A folding pet gate has three slatted panels, each 800 mm long and 20 mm thick, and this part closes a panel at the bottom and at the top. Measured from one end, it takes two 6 x 35 mm dowels at 7 and 18 mm, mirrored at the other end, which hold 25 mm wide uprights flush with its ends; between the uprights stand nine slats of 20 x 10 mm with 2.5 mm edge radius, at equal gaps of no more than 65 mm. The lower one lies on the floor indoors, where a removable foot with a slot 20.6 mm wide and 26 mm high drops over it, and the upper one takes a dog's forepaws, 100 N downwards; 120,000 are needed a year.

The top and bottom positions ask for the same joints, so one piece serves both. It is spruce, moulded on four sides to 20 x 25 mm with 2 mm rounded edges, crosscut to 800 mm and painted white. That section enters the foot's slot with 0.6 mm to spare in width and 1 mm in height.

A CNC router cuts all joints from the inner face. Nine mortises at 77 mm pitch leave 57 mm between slats. Each is 20.2 x 10.2 mm, 0.2 mm over the slat for glue, and 10 mm deep. Its 2.6 mm corner radius suits both the slat's edge and a small cutter.

The dowel holes are 19 mm deep, which gives half a dowel 1.5 mm of room for glue and leaves 6 mm of wood below.

Forepaws between two slats bend the rail with 100 N x 77 mm / 4 = 1.9 N·m. At a mortise that is 1.6 MPa, which is little for spruce.

The model, in CadQuery:

```python
"""Rail, the way up it lies at the bottom of a panel. Its origin is at mid-length, in the middle of the inner face."""

import cadquery as cq

PANEL_W = 800
THICK = 20
FRAME_W, EDGE_R = 25, 2  # one moulded section for rails, stiles and posts
SLAT_W, SLAT_T, SLAT_R = 20, 10, 2.5
SLATS = 9
MORTISE_DEPTH = 10
MORTISE_PLAY = 0.2
DOWEL_D = 6
DOWEL_PITCH = 11
DOWEL_DEPTH = 19


def stile_xs(width):
    return [side * (width - FRAME_W) / 2 for side in (-1, 1)]


def dowel_xs(width):
    return [x + side * DOWEL_PITCH / 2 for x in stile_xs(width) for side in (-1, 1)]


def slat_xs(width, count):
    """Equal gaps from stile to stile."""
    pitch = (width - 2 * FRAME_W + SLAT_W) / (count + 1)
    return [(i - (count - 1) / 2) * pitch for i in range(count)]


length = PANEL_W
slats = SLATS

mortise = (
    cq.Sketch()
    .rect(SLAT_W + MORTISE_PLAY, SLAT_T + MORTISE_PLAY)
    .vertices()
    .fillet(SLAT_R + MORTISE_PLAY / 2)
)

result = (
    cq.Workplane("XY", origin=(0, 0, -FRAME_W))
    .box(length, THICK, FRAME_W, centered=(True, True, False))
    .edges("|X")
    .fillet(EDGE_R)
    .faces(">Z")
    .workplane(origin=(0, 0, 0))
    .pushPoints([(x, 0) for x in dowel_xs(length)])
    .hole(DOWEL_D, DOWEL_DEPTH)
    .faces(">Z")
    .workplane(origin=(0, 0, 0))
    .pushPoints([(x, 0) for x in slat_xs(length, slats)])
    .placeSketch(mortise)
    .cutBlind(-MORTISE_DEPTH)
)
```
